A small brushed motor in a sealed pool robot loses 5 W. The air round it is trapped, so this part must lead the heat from the motor's face down to steel plates that lie on a water-cooled deck.

Take the motor's axis and the top of its plastic bracket as datum. The motor, 35.8 mm in diameter, stands face down above the bracket, and the part is clamped between them. It must let through the motor's 13 mm centring boss and two M3 screws, 12.5 mm either side of the axis. Its thickness may not exceed 2 mm, or the screws lose too much thread. The bracket ends 22 mm from the axis. A soft thermal pad, 34 x 18 mm, lies on the plates from 30 to 48 mm out; its top, when squeezed as it should be, is 20.3 mm below the datum. The housing's ribs begin 50 mm out.

Aim for no more than 25 K between motor and plates. 50,000 a year.

The path is about 55 mm long, so the metal has to be a good conductor. Nearly pure aluminium, 1050-H14, conducts about 229 W/m K and bends without cracking.

I use the full 2 mm and a width of 36 mm, which covers the motor's face and the pad. Then 5 W x 0.055 m / (229 x 72 mm²) gives 17 K. The pad, at 3 W/m K and 1.2 mm, adds about 3 K. The sum of 20 K is still to be tested.

The shape is a flat strip with two right-angle bends, 2 mm inside radius. It drops 26 mm from the axis, 4 mm clear of the bracket, and its foot ends at 48 mm, level with the pad's edge.

The holes are 13.2 mm for the boss and 3.4 mm for the screws, so the boss locates the motor in the bracket and not in the strap. At this volume a progressive die pierces, bends and cuts it off.

CAD program (CadQuery, mm):

```python
"""Heat strap. Clamped under the motor's face, with heat paste; its foot presses a gap pad onto the steel plates (the weights).

The motor's axis stands at x = 0, y = -24, and the bracket's top at z = 220.5. The pad lies toward -y, the two screws on either side along x.
"""

import cadquery as cq

WALL = 2.5
CLEAR = 3.2
RING_TOP = 193
WEIGHT_T = 2
WEIGHT_LAYERS = 3
WEIGHT_TOP = RING_TOP + WEIGHT_LAYERS * WEIGHT_T
MODULE = 0.8
PINION_TEETH = 17
WHEEL_TEETH = 43
MOTOR_Y = -MODULE * (PINION_TEETH + WHEEL_TEETH) / 2
MOTOR_BOSS = 13
MOTOR_HOLES = 12.5
BRACKET_Z = 218
BRACKET_TOP = BRACKET_Z + WALL
HEAT_T, HEAT_W, HEAT_ENDS, HEAT_DROP_Y = 2, 36, (-72, -7), -50  # thickness, width, both ends in y, and the drop's face toward the bracket
GAP_PAD_T = 1.5
GAP_PAD_SQUEEZE = 0.3
MOTOR_Z, HEAT_FOOT = BRACKET_TOP + HEAT_T, WEIGHT_TOP + GAP_PAD_T - GAP_PAD_SQUEEZE
SIDE = "YZ"  # sketches in (y, z), drawn along x


def bend(y, z):
    """Selects the edge along x at a corner of the side view."""
    return cq.selectors.NearestToPointSelector((0, y, z))


MOTOR_SCREWS = [(side * MOTOR_HOLES, MOTOR_Y) for side in (1, -1)]

(toe, end), t = HEAT_ENDS, HEAT_T
side = [
    (end, BRACKET_TOP),
    (end, MOTOR_Z),
    (HEAT_DROP_Y - t, MOTOR_Z),
    (HEAT_DROP_Y - t, HEAT_FOOT + t),
    (toe, HEAT_FOOT + t),
    (toe, HEAT_FOOT),
    (HEAT_DROP_Y, HEAT_FOOT),
    (HEAT_DROP_Y, BRACKET_TOP),
]
holes = (
    cq.Workplane("XY", origin=(0, 0, BRACKET_TOP))
    .pushPoints([(0, MOTOR_Y)])
    .circle((MOTOR_BOSS + 0.2) / 2)
    .pushPoints(MOTOR_SCREWS)
    .circle((CLEAR + 0.2) / 2)
    .extrude(t)
)
strap = (
    cq.Workplane(SIDE)
    .polyline(side)
    .close()
    .extrude(HEAT_W / 2, both=True)
    .edges(bend(HEAT_DROP_Y - t, MOTOR_Z) + bend(HEAT_DROP_Y, HEAT_FOOT))
    .fillet(2 * t)
    .edges(bend(HEAT_DROP_Y - t, HEAT_FOOT + t) + bend(HEAT_DROP_Y, BRACKET_TOP))
    .fillet(t)
    .cut(holes)
)

result = strap
```
